When a technician opens the back of the robot's tower, a capacitor charged to 600 V stands within reach on a shelf. It is a can of 76 mm diameter and 120 mm height; its two terminals rise to 144 mm, and a 74 mm square circuit board at 128 mm carries parts 20 mm high, among them a small lamp that shows remaining charge. Hands must be kept from the terminals, and the lamp must stay visible. Leads reach the terminals from the front, away from the technician. From the can's axis, the shelf has M4 threads at (±52, ±25) mm. The closed rear panel is 57 mm behind the axis. Needed: 200 a year, for dry indoor use.

The guard must insulate and be seen through, which points to clear polycarbonate. It is cut with a router from 2 mm sheet, as a laser would char the edges, and bent hot over a form, so no mould is needed.

It is an arch over the can, 86 mm wide and 170 high, with feet turned out to the four screws. Inside it is 82 mm wide, 4 mm clear of the board on each side, and its top is 18 mm above the tallest parts. A flap hangs down 165 mm at the rear, the side that a hand comes from. It passes 3 mm behind the can and ends 5 mm above the shelf, a gap too low for a finger. A flap of 75 mm would cover the terminals but end 33 mm below the board, and a finger could reach up to the board's underside, whose joints carry up to 600 V.

The front stays open for the leads. The gaps at the rear corners, where flap and sides do not meet, are under 6 mm, too narrow for a finger. The flap stands 43 mm behind the axis and so clears the closed panel by 14 mm.

The model, in build123d:

```python
"""Capacitor shroud."""

from build123d import *

SHEET = 2
SHROUD_HALF = 43
SHROUD_H = 170
SHROUD_FOOT = 16
SHROUD_FLAP = 165  # ends 5 above the shelf, too low for a finger
CLEAR = {2.5: 2.9, 3: 3.4, 4: 4.5, 5: 5.5, 6: 6.6}  # ISO 273, medium


def mirrored(half):
    return [*half, *[(-x, y) for x, y in half[::-1]]]


def pattern(place, wide, high=0, z=0):
    """Two or four places about a place."""
    return [place * Pos(x, y, z) for x in sorted({-wide / 2, wide / 2}) for y in sorted({-high / 2, high / 2})]


def pierce(places, d, reach=9):
    """Holes through the piece that is being built."""
    with Locations(*places):
        Cylinder(d / 2, 2 * reach, mode=Mode.SUBTRACT)


def folded(*corners, t=SHEET):
    """The section of a bent sheet: the corners lie on one face, and the metal is to their left."""
    near = [Vector(c) for c in corners]
    ways = [(b - a).normalized() for a, b in zip(near, near[1:])]
    lefts = [Vector(-w.Y, w.X) for w in ways]
    far = [c + (p + q) * (t / (1 + p.dot(q))) for c, p, q in zip(near, lefts[:1] + lefts, lefts + lefts[-1:])]
    with BuildSketch() as section:
        Polygon(*[(p.X, p.Y) for p in near + far[::-1]], align=None)
        for a, b, before, after in zip(near[1:], far[1:], ways, ways[1:]):
            for corner, radius in zip((a, b), (2 * t, t) if before.cross(after).Z > 0 else (t, 2 * t)):
                fillet(section.vertices().sort_by_distance(corner)[0], radius)
    return section.sketch


SHROUD_SCREWS = pattern(Location(), 2 * SHROUD_HALF + SHROUD_FOOT + SHEET, 50, SHEET)

# keeps a hand off the 600 V studs, and shows the dump board's charge lamp
inner, top, end = SHROUD_HALF - SHEET, SHROUD_H - SHEET, SHROUD_HALF - 3 * SHEET
with BuildPart() as shroud:
    extrude(Plane.XZ * folded(*mirrored([(-SHROUD_HALF - SHROUD_FOOT, 0), (-inner, 0), (-inner, top)])), amount=end, both=True)
    extrude(Plane.YZ * folded((SHROUD_HALF, SHROUD_H - SHROUD_FLAP), (SHROUD_HALF, SHROUD_H), (0, SHROUD_H)), amount=end, both=True)
    pierce(SHROUD_SCREWS, CLEAR[4])

result = shroud.part
```
